- Turns a shaft's rotation into the push and pull that wags a toy's tail; the link must move 4.2 mm each way.
- Datum: shaft axis, at the outer face of the gearbox cover; outward is plus.
- Shaft: steel hexagon, 2.5 mm across flats, ending at -0.7 mm. It has no other bearing at this end.
- Cover: 1.4 mm wall with a 12.6 mm round hole on the axis.
- Link: inner face at +0.4 mm, a 4.0 mm eye, and a seat round the eye at +1.8 mm for whatever keeps it on.
- Behind the cover there is room to 8 mm radius, as far as -8.5 mm; there lies the face of a gear that comes within 2.2 mm of the axis.
- Runs at 76 rpm. The drive slips at about 6 mN m.
- Pressed on once, never removed.
- 150,000 a year.

The shaft has no bearing at this end, so the crank becomes one. Its disc is 12.4 mm across and 2 mm thick and runs in the cover's 12.6 mm hole. Acetal runs well against a plastic cover at 76 rpm, and it moulds in one piece.

A 3.8 mm post stands 4.2 mm off the axis, which is the stroke asked for. It ends at +2.0 mm, 0.2 mm beyond the link's seat, so a 2 mm wafer-head screw keeps the link on without clamping it. At 6 mN m the post carries 6 / 4.2 = 1.4 N at mid-stroke. A tail held near the end of its swing loads it more: 1.4 / sin 10° = 8 N at 10° from dead centre. The link's middle is 0.9 mm from the post's root, whose section modulus is 5.2 mm³ with the screw's hole, so the root bends at 8 × 0.9 / 5.2 = 1.4 MPa, which is little for acetal.

The press seat needs length to hold the hexagon straight, so a hub reaches 5 mm inward from the disc. Its seat leads in with a chamfer and stops at a 0.9 mm floor. The hub is drawn out under the post as well, because the screw's pilot hole is 7 mm deep and the disc alone is too thin for it.

The model, in CadQuery:

```python
"""Tail crank. Z = 0 is the disc's outer face, 0.2 mm outside the cover's; Z points inward, against the brief's plus."""

from math import radians, sqrt, tan
import cadquery as cq

DRAFT, TAPER = 1.0, 0.8  # of walls, and of bosses and holes
PLAY = 0.2  # on the diameter of a moulded bearing
SMALL_SCREW = 2.0
PILOT = 0.8
WAFER_L = 6
POST_D = 3.8
SMALL_HEX = 2.5

DRIVE_HALF = 21
TAIL_THROW, TAIL_LINK_Y, LINK_T, LINK_SPOT = 4.2, 22.4, 2.0, 0.6
TAIL_CRANK_Y = DRIVE_HALF + 0.2
TAIL_CRANK_H = 7
TAIL_CRANK_FLOOR = 0.9


def belt(plane, r0, r1):
    """The outline of a belt drawn round the shaft's circle and the post's."""
    c = (r0 - r1) / TAIL_THROW
    s = sqrt(1 - c**2)
    return (
        plane.moveTo(r0 * c, r0 * s)
        .threePointArc((-r0, 0), (r0 * c, -r0 * s))
        .lineTo(TAIL_THROW + r1 * c, -r1 * s)
        .threePointArc((TAIL_THROW + r1, 0), (TAIL_THROW + r1 * c, r1 * s))
        .close()
    )


def hex_seat(flats, z0, z1, mouth):
    """The press seat for a hexagon shaft from z0 to z1. It leads in with a chamfer at its mouth."""
    corners = 2 * (flats - 0.04) / sqrt(3)
    return (
        cq.Workplane("XY", origin=(0, 0, z0))
        .polygon(6, corners)
        .workplane(offset=z1 - z0)
        .polygon(6, corners)
        .workplane(offset=mouth - z1)
        .polygon(6, corners + 2 * 0.4 / sqrt(3))
        .loft(ruled=True)
    )


TAIL_POST = TAIL_LINK_Y + LINK_T / 2 - LINK_SPOT + PLAY - TAIL_CRANK_Y

disc = cq.Workplane("XY").circle(TAIL_THROW + 2).extrude(2)

# The solid within a belt, which narrows by the draft
shrink = (TAIL_CRANK_H - 2) * tan(radians(DRAFT))
foot = belt(cq.Workplane("XY", origin=(0, 0, 2)), 2.5, POST_D / 2)
tray = belt(foot.workplane(offset=TAIL_CRANK_H - 2), 2.5 - shrink, POST_D / 2 - shrink).loft(ruled=True)

post = cq.Workplane("XY").moveTo(TAIL_THROW, 0).circle(POST_D / 2).extrude(-TAIL_POST)
pilot = (
    cq.Workplane("XY", origin=(TAIL_THROW, 0, -TAIL_POST))
    .circle(PILOT * SMALL_SCREW / 2)
    .extrude(WAFER_L + 1, taper=TAPER)
)

result = (
    disc.union(tray)
    .union(post)
    .cut(hex_seat(SMALL_HEX, TAIL_CRANK_FLOOR, TAIL_CRANK_H - 0.4, TAIL_CRANK_H))
    .cut(pilot)
)
```
